This cover closes the cabin of a small foam drone, and its crew want to see the plugs and boards beneath without opening it.

Datum: the middle of the opening's rear edge, in the plane of its rim. The cover continues the fuselage skin. At the rear it is about 86 mm wide at the rim and 65 mm high, and butts against the fuselage. From there it falls and narrows to meet the rim about 120 mm forward. Every cross-section narrows upward from the rim.

A 3 mm plywood frame, lying on the rim, is glued inside the lower edge and holds the cover down; its outline can follow your inner face. Loads are air pressure at about 15 m/s and handling. Every gram counts. Ten a year.

The cover must be clear, light and curved two ways, and only ten are needed a year. Clear PETG sheet formed over a simple tool suits that, and PETG bends before it cracks when handled.

The sections narrow upward from the rim, so the shell lifts straight off its tool without undercuts. I trim it flat along the rim and square across the rear, where it stays open and butts against the fuselage.

The wall is 0.7 mm. At 15 m/s the air pressure is only 0.5 x 1.225 x 15² = 138 Pa, so handling matters more than flight. The double curve stiffens the upper part, and the glued frame stiffens the lower edge. The shell therefore needs no flange, rib or hole of its own.

The part in build123d (millimetres):

```python
"""Canopy."""

import math
from build123d import *

HULL = [
    (-569, 12, -70, -38, -53, 2.6, 2.4), (-555, 15, -82, -37, -55, 2.6, 2.3), (-535, 16, -89, -37, -57, 2.6, 2.1),
    (-505, 16, -84, -39, -58, 2.6, 2.3), (-470, 16, -81, -42, -60, 2.5, 2.5), (-400, 18, -85, -44, -63, 2.4, 2.5),
    (-300, 21, -90, -45, -66, 2.4, 2.6), (-212, 26, -94, -45, -68, 2.4, 2.7), (-186, 29, -95, -39, -66, 2.3, 2.7),
    (-171, 31, -96, -17, -64, 2.2, 2.8), (-160, 33, -96, 22, -62, 2, 2.8), (-138, 37, -97, 38, -60, 2, 2.9),
    (-95, 42, -97, 40, -55, 2.3, 3), (-45, 44, -97, 40, -52, 2.6, 3), (30, 44, -97, 41, -52, 2.6, 3),
    (80, 44, -97, 41, -52, 2.4, 3), (118, 44, -97, 30, -52, 2.3, 2.9), (158, 43, -97, 11, -52, 2.3, 2.8),
    (200, 41, -96, -6, -52, 2.3, 2.6), (250, 37, -93, -17, -54, 2.3, 2.4), (290, 31, -88, -26, -56, 2.2, 2.2),
    (322, 23, -80, -36, -58, 2, 2), (343, 13, -71, -46, -58, 2, 2), (351, 6, -64, -53, -58, 2, 2), (353, 2, -60, -56, -58, 2, 2),
]
RIM_AT, RIM_SLOPE = (92, 0, -24), 7  # rear end of the canopy's rim
CANOPY_WALL = 0.7
RIM = Pos(RIM_AT) * Rot(0, -RIM_SLOPE, 0)


def eased(rows, count):
    """Rows at even steps, on curves that pass through the given ones and never overshoot them."""
    steps = [math.hypot(b[0] - a[0], max(abs(v - u) for u, v in zip(a[1:4], b[1:4]))) for a, b in zip(rows, rows[1:])]
    rates = [[(v - u) / h for u, v in zip(a, b)] for a, b, h in zip(rows, rows[1:], steps)]
    slopes = [rates[0], *([2 * p * q / (p + q) if p * q > 0 else 0 for p, q in zip(a, b)] for a, b in zip(rates, rates[1:])), rates[-1]]
    out = []
    for i in range(count):
        s, k = i * sum(steps) / (count - 1), 0
        while k < len(steps) - 1 and s > steps[k]:
            s, k = s - steps[k], k + 1
        t, h = s / steps[k], steps[k]
        out.append([(1 + 2 * t) * (1 - t) ** 2 * a + t * (1 - t) ** 2 * h * p + t * t * (3 - 2 * t) * b + t * t * (t - 1) * h * q
                    for a, b, p, q in zip(rows[k], rows[k + 1], slopes[k], slopes[k + 1])])
    return out


HULL_FRAMES = eased(HULL, 60)


def hull_point(row, turn):
    """On the port side of a hull section; turn runs from -90 at the keel to 90 at the crown, and on down to starboard."""
    x, half, keel, crown, widest, above, below = row
    c, s = math.cos(math.radians(turn)), math.sin(math.radians(turn))
    full, reach = (above, crown - widest) if s > 0 else (below, widest - keel)
    r = (abs(c) ** full + abs(s) ** full) ** (-1 / full)
    return Vector(x, half * r * c, widest + reach * r * s)


def thinned(row, wall):
    x, half, keel, crown, *rest = row
    return (x, half - wall, keel, crown - 1.05 * wall, *rest)


def hull_section(row, first, last):
    """Half of a hull section, from one turn to the other, closed by a straight line."""
    turns = [first + (last - first) * k / 16 for k in range(17)]
    points = [hull_point(row, turn) for turn in turns]
    ways = [(hull_point(row, turn + 0.01) - hull_point(row, turn - 0.01)) * ((last - first) / 16 / 0.02) for turn in (first, last)]
    return Face(Wire([Edge.make_spline(points, ways, parameters=list(range(17)), scale=False), Edge.make_line(points[-1], points[0])]))


def canopy_sections(wall):
    """The top of the hull over the cabin, less a wall, seen from the rim."""
    rows = [row for row in HULL_FRAMES if RIM_AT[0] - 45 < row[0] < RIM_AT[0] + 160]
    return [RIM.inverse() * hull_section(thinned(row, wall), 0, 180) for row in rows]


with BuildPart() as canopy:
    loft(canopy_sections(0))
    Box(200, 120, 100, align=(Align.MIN, Align.CENTER, Align.MIN), mode=Mode.INTERSECT)
    loft(canopy_sections(CANOPY_WALL), mode=Mode.SUBTRACT)

result = canopy.part
```
